Needed: the outer body of a C13 mains connector, which people grip and which plugs into equipment. Depths run from its face.

- Nose to IEC 60320 C13: 22.5 to 23 by 15.3 to 15.8 mm, at least 18 mm long, upper corners chamfered. The equipment's recess is 17 mm deep.
- Inside sits a rigid housing, 20.8 x 13.4 mm, from 1.1 to 22 mm, with a 1.2 mm cap. Its pin slots, 2.4 x 4.4 mm with a 0.2 mm chamfer, are at x ±7, z -2 and x 0, z 2, and must stay open.
- Behind the cap an inner PVC wedge shrinks from 18.4 x 10 mm to 9 x 8.4 mm at 38 mm and ends at 43.5 mm. The 5.6 mm PVC cord runs on from there.
- Unplugged by hand, up to 50 N straight back.
- The cord may leave sideways without kinking.
- Total length at most 70 mm; a place for marks.
- 500,000 a year.

A soft skin can wrap the housing, fuse to the cord and bend with it, so this is plasticised PVC, insert moulded in one shot.

The nose is 23 x 15.6 mm and 18.2 mm long, so it reaches the recess floor before the collar touches the rim. Windows of 3.6 x 5.6 mm in the face leave 0.4 mm of bare housing round each slot's chamfer, on which the mould's steel shuts. A 1.2 mm hole above and below is left by a pin that steadies the housing.

For the pull, the grip narrows to 16.5 x 13.6 mm and swells again to 20 x 15 mm, so fingers bear on a shoulder. Five low ribs above and below help. The collar, 27 x 16.8 mm, carries a recess for marks.

The guard tapers from 13 to 10.5 mm over 22.5 mm. Staggered slots at five depths, 1.5 mm wide, let it bend and close on the inside of the curve. Overall length is 62.5 mm.

The model, in FreeCAD:

```python
"""C13 overmould."""

import FreeCAD as App
import Part
from FreeCAD import Vector
from math import radians, sin, tan

DRAFT, CORE_DRAFT = 1, 0.6
POLE_PITCH, EARTH_OFFSET = 14, 4
C13_POLES = {"Line": (POLE_PITCH / 2, -EARTH_OFFSET / 2), "Neutral": (-POLE_PITCH / 2, -EARTH_OFFSET / 2), "Earth": (0, EARTH_OFFSET / 2)}
CORD_D = 5.6
CORE_D = 1.9
JACKET_Y = 33.5  # where the jacket ends
GUARD_ROOT_D, GUARD_END_D, GUARD_L, GUARD_R = 13, 10.5, 22.5, 0.6
GAP_W, GAP_PITCH, GAP_FIRST, GAP_LAP, GAPS = 1.5, 3.3, 5.5, 1, 5
C13_INNER, INNER_BACK = (18.4, 10, 1), (9, 8.4, 3)
INNER_LAND, WEDGE_END = 1.6, 38
SLEEVE_L = 3.5  # it holds the jacket so far into the guard's root
NOSE_W, NOSE_H, NOSE_L, NOSE_CHAMFER, NOSE_R = 23, 15.6, 18.2, 4.6, 2.5
WINDOW_W, WINDOW_H = 3.6, 5.6
COLLAR_W, COLLAR_H, COLLAR_END, COLLAR_R = 27, 16.8, 24.5, 3
LABEL_W, LABEL_END = 16.5, 22
WAIST = [(24, 23.5, 16), (27.5, 18.8, 14.4), (32, 16.5, 13.6), (36, 18, 14.2), (40.5, 20, 15)]  # y, width, height
WAIST_R, EDGE_R, C13_END = 2, 1, 40
RIB_L, RIB_W, RIB_FIRST, RIB_PITCH, RIB_TOP, RIBS = 10, 0.7, 27.8, 1.3, 7.3, 5  # the same ribs underneath
SKIN = 1.1  # PVC over the housing; the face gets as much so that it fills
STEADY_D, STEADY_Y = 1.2, 16  # hole left by the mould pin that steadies the housing; the same underneath
HOUSING_END, HOUSING_CHAMFER, HOUSING_R = 22, 4, 1.9
POCKET_Y, POCKET_LOW = 5, -4.25
TUNNEL_LOW = 3.2
TUNNEL_HIGH = 5
CATCH_Y = 14
FLUTE_W, FLUTE_R = 2, 0.4  # flutes even out the walls and key the PVC
CAP_T, PLUG_PLAY = 1.2, 0.03
NOTCH_W, NOTCH_MOUTH = 1.7, 3.4
HOOK_X, HOOK_GAP, HOOK_BAY = (4.5, 2.5), 0.05, 3.8  # two above and two below
BARB_H, BARB_L = 0.4, 1.5
CAP_END, BARB_Y, HOOK_TOP = HOUSING_END + CAP_T, CATCH_Y - HOOK_GAP, TUNNEL_HIGH - HOOK_GAP
HOOK_ROOT = HOOK_TOP - (HOUSING_END - BARB_Y) * tan(radians(CORE_DRAFT))
CRIMP_END = 20.4
WIRE_DROP = 3.5
GATES = {
    "Housing": (NOSE_W / 2 - SKIN, HOUSING_END - 0.4, 0),
    "Housing, left": (SKIN - NOSE_W / 2, HOUSING_END - 0.4, 0),
    "Cap": (NOSE_W / 2 - SKIN, CAP_END - 0.4, 0),
    "C13 inner mould": (C13_INNER[0] / 2, CAP_END + INNER_LAND / 2, 0),
}
SIDE_STUB = (0.3, 1.7, 2.7)


def across(y, points):
    """Points across an end at y, each given as x and z."""
    return [Vector(x, y, z) for x, z in points]


def polygon_face(corners):
    return Part.Face(Part.makePolygon(corners + corners[:1]))


def rounded(corners, radii, inset=0):
    """A closed wire round convex corners, each with its radius. All sides move inwards by inset."""
    runs = []
    for k, (corner, radius) in enumerate(zip(corners, radii)):
        back = (corners[k - 1] - corner).normalize()
        ahead = (corners[(k + 1) % len(corners)] - corner).normalize()
        middle = (back + ahead).normalize()
        half = middle.getAngle(ahead)
        tip = corner + middle * (inset / sin(half))
        if radius:
            r = radius - inset
            runs.append([tip + back * (r / tan(half)), tip + middle * (r / sin(half) - r), tip + ahead * (r / tan(half))])
        else:
            runs.append([tip])
    edges = []
    for k, run in enumerate(runs):
        if len(run) == 3:
            edges.append(Part.Arc(*run).toShape())
        edges.append(Part.LineSegment(run[-1], runs[(k + 1) % len(runs)][0]).toShape())
    return Part.Wire(edges)


def centred_box(size, centre):
    return Part.makeBox(*size, Vector(*centre) - Vector(*size) * 0.5)


def flared_block(length, width, height, draft):
    """A block that stands on the origin and widens upwards by draft."""
    spread = 2 * height * tan(radians(draft))
    wires = []
    for x, y, z in [(length / 2, width / 2, 0), ((length + spread) / 2, (width + spread) / 2, height)]:
        wires.append(Part.makePolygon([Vector(-x, -y, z), Vector(x, -y, z), Vector(x, y, z), Vector(-x, y, z), Vector(-x, -y, z)]))
    return Part.makeLoft(wires, True, True)


def keyed(y, w, h, cut, r, draft=0, inset=0):
    """The coupler's outline: two chamfers above, two radii below, sides leaning in from mid height by draft."""
    lean = tan(radians(draft))
    side = [(w / 2 - lean * h / 2, -h / 2), (w / 2, 0), (w / 2 - lean * (h / 2 - cut), h / 2 - cut), (w / 2 - cut, h / 2)]
    radii = [r, 0, r * 0.6, r * 0.6]
    if not draft:
        del side[1], radii[1]
    points = side + [(-x, z) for x, z in side[::-1]]
    return rounded(across(y, points), radii + radii[::-1], inset)


def grip_section(y, w, h, r):
    """A rounded rectangle whose sides lean in from mid height."""
    top = w / 2 - tan(radians(DRAFT)) * h / 2
    points = [(w / 2, 0), (top, h / 2), (-top, h / 2), (-w / 2, 0), (-top, -h / 2), (top, -h / 2)]
    return rounded(across(y, points), [0, r, r, 0, r, r])


def grip_loft(sections, ruled=False):
    """A loft through grip sections, each given as y, width, height and radius."""
    return Part.makeLoft([grip_section(*section) for section in sections], True, ruled, False, 8)


def at_hooks(y, end, width, low, high, draft=0):
    """A rounded bar at each hook, from y to end, widening by draft."""
    spread = abs(end - y) * tan(radians(draft))
    bars = []
    for x, up in zip(HOOK_X, (1, -1)):
        for side in (1, -1):
            left, right = side * x - width / 2, side * x + width / 2
            points = [(left, up * low), (right, up * low), (right, up * high), (left, up * high)]
            wires = [rounded(across(y, points), [FLUTE_R] * 4), rounded(across(end, points), [FLUTE_R] * 4, -spread)]
            bars.append(Part.makeLoft(wires, True, True))
    return bars


def guard(y):
    """The tapering cord guard. Its gaps are quarters that alternate left and right and swap sides at mid height."""
    profile = [
        Vector(0, y - 1, 0),
        Vector(GUARD_ROOT_D / 2, y - 1, 0),
        Vector(GUARD_END_D / 2, y + GUARD_L - GUARD_R, 0),
        Vector(0, y + GUARD_L, 0),
    ]
    cone = Part.Face(rounded(profile, [0, 0, GUARD_R, 0])).revolve(Vector(0, 0, 0), Vector(0, 1, 0), 360)
    gap = flared_block(GUARD_ROOT_D, GAP_W, GUARD_ROOT_D, DRAFT)  # drafted, with sharp corners
    gaps = [
        gap.translated(Vector((-1) ** k * (GUARD_ROOT_D / 2 - GAP_LAP), y + GAP_FIRST + k * GAP_PITCH, 0))
        for k in range(GAPS)
    ]
    return cone.cut(gaps).cut([g.rotated(Vector(0, 0, 0), Vector(0, 1, 0), 180) for g in gaps])


def housing_outline(y, inset=0):
    return keyed(y, NOSE_W - 2 * SKIN, NOSE_H - 2 * SKIN, HOUSING_CHAMFER, HOUSING_R, inset=inset)


def housing_outside():
    inset = (HOUSING_END - SKIN) * tan(radians(CORE_DRAFT))
    block = Part.makeLoft([housing_outline(HOUSING_END), housing_outline(SKIN, inset)], True, True)
    flutes = at_hooks(CATCH_Y, 0, FLUTE_W, TUNNEL_LOW, NOSE_H, CORE_DRAFT)
    return block.cut(flutes)


def cap_plate():
    """The cap's plate, with bays behind the hooks and a notch for each core."""
    spread = (HOUSING_END - POCKET_Y) * tan(radians(CORE_DRAFT)) - PLUG_PLAY
    plate = Part.Face(housing_outline(HOUSING_END)).extrude(Vector(0, CAP_T, 0))
    plate = plate.cut(at_hooks(HOUSING_END, CAP_END, HOOK_BAY, HOOK_ROOT, NOSE_H))
    side = [(NOTCH_W / 2, -WIRE_DROP), (NOTCH_W / 2, POCKET_LOW - spread), (NOTCH_MOUTH / 2, -(NOSE_H + EARTH_OFFSET) / 2)]
    notch = side[::-1] + [(-x, z) for x, z in side]
    for x, z in C13_POLES.values():
        turn = -1 if z < 0 else 1  # line and neutral contacts lie upside down
        points = [(x + turn * u, z + turn * v) for u, v in notch]
        plate = plate.cut(polygon_face(across(HOUSING_END, points)).extrude(Vector(0, CAP_T, 0)))
    return plate


def c13_insert():
    """What stands in the mould for the last shot."""
    # The melt that creeps round the barbs is left out
    barbs = at_hooks(CATCH_Y, BARB_Y - BARB_L, FLUTE_W + 1.2, TUNNEL_LOW - FLUTE_R, TUNNEL_HIGH + BARB_H)
    cores = [
        Part.makeCylinder(
            CORE_D / 2,
            CAP_END - CRIMP_END,
            Vector(x, CRIMP_END, z + WIRE_DROP if z < 0 else z - WIRE_DROP),
            Vector(0, 1, 0),
        )
        for x, z in C13_POLES.values()
    ]
    jacket = Part.makeCylinder(CORD_D / 2, 2 * GUARD_L, Vector(0, JACKET_Y, 0), Vector(0, 1, 0))
    # inner mould: a wedge over the cores and a sleeve on the jacket
    wedge = grip_loft(
        [
            (CAP_END, *C13_INNER),
            (CAP_END + INNER_LAND, *C13_INNER),
            (WEDGE_END, *INNER_BACK),
            (C13_END + SLEEVE_L, *INNER_BACK),
        ],
        ruled=True,
    )
    stubs = [centred_box(SIDE_STUB, place) for place in GATES.values()]
    return housing_outside().multiFuse(barbs + [cap_plate()] + cores + [wedge, jacket] + stubs)


def c13_outside():
    # drafted back of the grip
    lean = COLLAR_H * tan(radians(DRAFT))
    profile = [(0, -COLLAR_H), (C13_END - lean, -COLLAR_H), (C13_END, 0), (C13_END - lean, COLLAR_H), (0, COLLAR_H)]
    back = polygon_face([Vector(-COLLAR_W / 2, y, z) for y, z in profile]).extrude(Vector(COLLAR_W, 0, 0))
    grip = grip_loft([(y, w, h, WAIST_R) for y, w, h in WAIST]).common(back)
    rim = [
        e
        for e in grip.Edges
        if e.BoundBox.YMin > C13_END - EDGE_R / 2 and abs(e.CenterOfMass.x) + abs(e.CenterOfMass.z) > 1
    ]
    grip = grip.makeFillet(EDGE_R, rim)

    half = flared_block(COLLAR_W, COLLAR_END - NOSE_L, COLLAR_H / 2, -DRAFT)
    half.translate(Vector(0, (NOSE_L + COLLAR_END) / 2, 0))
    shoulders = [e for e in half.Edges if e.BoundBox.ZMin > COLLAR_H / 4 and e.BoundBox.XLength < 1]
    half = half.makeFillet(COLLAR_R, shoulders)
    collar = half.fuse(half.mirror(Vector(0, 0, 0), Vector(0, 0, 1)))
    # label recess
    label = Part.makeBox(LABEL_W, LABEL_END, COLLAR_H, Vector(-LABEL_W / 2, 0, NOSE_H / 2))

    nose = Part.Face(keyed(0, NOSE_W, NOSE_H, NOSE_CHAMFER, NOSE_R, DRAFT)).extrude(Vector(0, LABEL_END, 0))
    windows = [centred_box((WINDOW_W, SKIN, WINDOW_H), (x, SKIN / 2, z)) for x, z in C13_POLES.values()]
    steady = Part.makeCylinder(STEADY_D / 2, NOSE_H, Vector(0, STEADY_Y, -NOSE_H / 2))
    ribs = [centred_box((RIB_L, RIB_W, 2 * RIB_TOP), (0, RIB_FIRST + k * RIB_PITCH, 0)) for k in range(RIBS)]
    return (
        grip.multiFuse([collar.cut(label), nose])
        .cut(windows + [steady])
        .multiFuse(ribs + [guard(C13_END)])
    )


result = c13_outside().cut(c13_insert()).removeSplitter()
Part.show(result)
```
